A hand-wound screw stage has a fixed support at each end; this one holds the driven end of the screw. Heights are from the rig plate, side positions from the screw's axis.

- Screw axis at height 10 mm. Its 4.98 mm journal runs in two acetal bushes, 8.08 mm outside and 7 mm long, pressed in from opposite faces. Their 12 mm flanges seat 20 mm apart.
- Two 8 f7 rods at ±26 mm, height 10 mm, held firmly but removable.
- Two M5x25 cap screws at ±13 mm, heads 8.5 × 5 mm, into a plate tapped 15 mm deep.
- Midway between the bushes, an M4 screw 2.5 mm long presses a 1.5 mm rubber disc and a pad, 3.2 mm across and 2.2 mm long, down on the journal.
- Fixtures pass over at height 20.5 mm; nothing may touch them.
- Thrust 50 N, or 600 N when forced against a stop.
- Mass at most 80 g; width at most 80 mm. 1,500 a year.

The mass limit points to aluminium: a 70 × 20 × 20 mm block of 6061-T6 weighs about 63 g with its holes, and steel would be near 180 g. It is milled from bar and anodised black, with the seats of both bushes and rods masked: the coat would close a bore by 10 to 20 µm, and an 8 f7 rod may have only 13 µm to spare.

Rods and bushes can share one size, so all three bores are 8 H7, reamed through in one set-up. That keeps the rods parallel to the screw. The rods leave 5 mm of wall outside them.

An M4 tapped hole above each rod takes a set screw, which holds the rod and lets it out again. The cap screws pass between the bores, and their counterbores, 9 mm wide and 6 mm deep, sink the heads 1 mm below the top.

The middle hole is tapped only 5.3 mm deep. Below that it stays plain at 3.3 mm, to guide the pad onto the journal. Edges and bore mouths have 0.3 mm chamfers.

The model, in build123d:

```python
"""Knob block. Its middle bore takes the two flanged bushes, with the drag between them."""

from build123d import *

WIDTH, HEIGHT = 70, 20
BLOCK_L = 20
AXIS_Z = HEIGHT / 2
EDGE = 0.3  # chamfer on edges and mouths
MOUNT_SPAN = 26
MOUNT_HOLE, CBORE_D, CBORE_DEPTH = 5.5, 9, 6  # for ISO 4762 M5
ROD_SPAN = 52
BORE = 8  # H7, for the rods and the screw's bushes
SET_D = 4
SET_PITCH = 0.7
DRAG_THREAD_DEPTH = 5.3  # the plain hole below it guides the pad
ROD_XS = (-ROD_SPAN / 2, ROD_SPAN / 2)
MOUNT_XS = (-MOUNT_SPAN / 2, MOUNT_SPAN / 2)
UP = (Align.CENTER, Align.CENTER, Align.MIN)


def end_face(y):
    """The end face of a block at y, looking outward, with its origin on the screw's axis."""
    return Plane((0, y, AXIS_Z), x_dir=(1, 0, 0), z_dir=(0, y, 0))


def block():
    """A bar with two mounting holes, and two bores for the rods that each have a set screw above."""
    with BuildPart() as bar:
        Box(WIDTH, BLOCK_L, HEIGHT, align=UP)
        chamfer(bar.edges(), EDGE)
        with Locations([(x, 0, HEIGHT) for x in MOUNT_XS]):
            CounterBoreHole(MOUNT_HOLE / 2, CBORE_D / 2, CBORE_DEPTH)
            CounterSinkHole(CBORE_D / 2, CBORE_D / 2 + EDGE, CBORE_DEPTH, 90)
        with Locations([(x, 0, HEIGHT) for x in ROD_XS]):
            Hole(SET_D / 2, HEIGHT - AXIS_Z)
        with Locations(end_face(-BLOCK_L / 2), end_face(BLOCK_L / 2)), Locations([(x, 0) for x in ROD_XS]):
            CounterSinkHole(BORE / 2, BORE / 2 + EDGE, BLOCK_L, 90)
    return bar.part


with BuildPart() as knob_block:
    add(block())
    with Locations((0, 0, HEIGHT)):
        Hole(SET_D / 2, DRAG_THREAD_DEPTH)
        Hole((SET_D - SET_PITCH) / 2, HEIGHT - AXIS_Z)
    with Locations(end_face(-BLOCK_L / 2), end_face(BLOCK_L / 2)):
        CounterSinkHole(BORE / 2, BORE / 2 + EDGE, BLOCK_L, 90)

result = knob_block.part
```
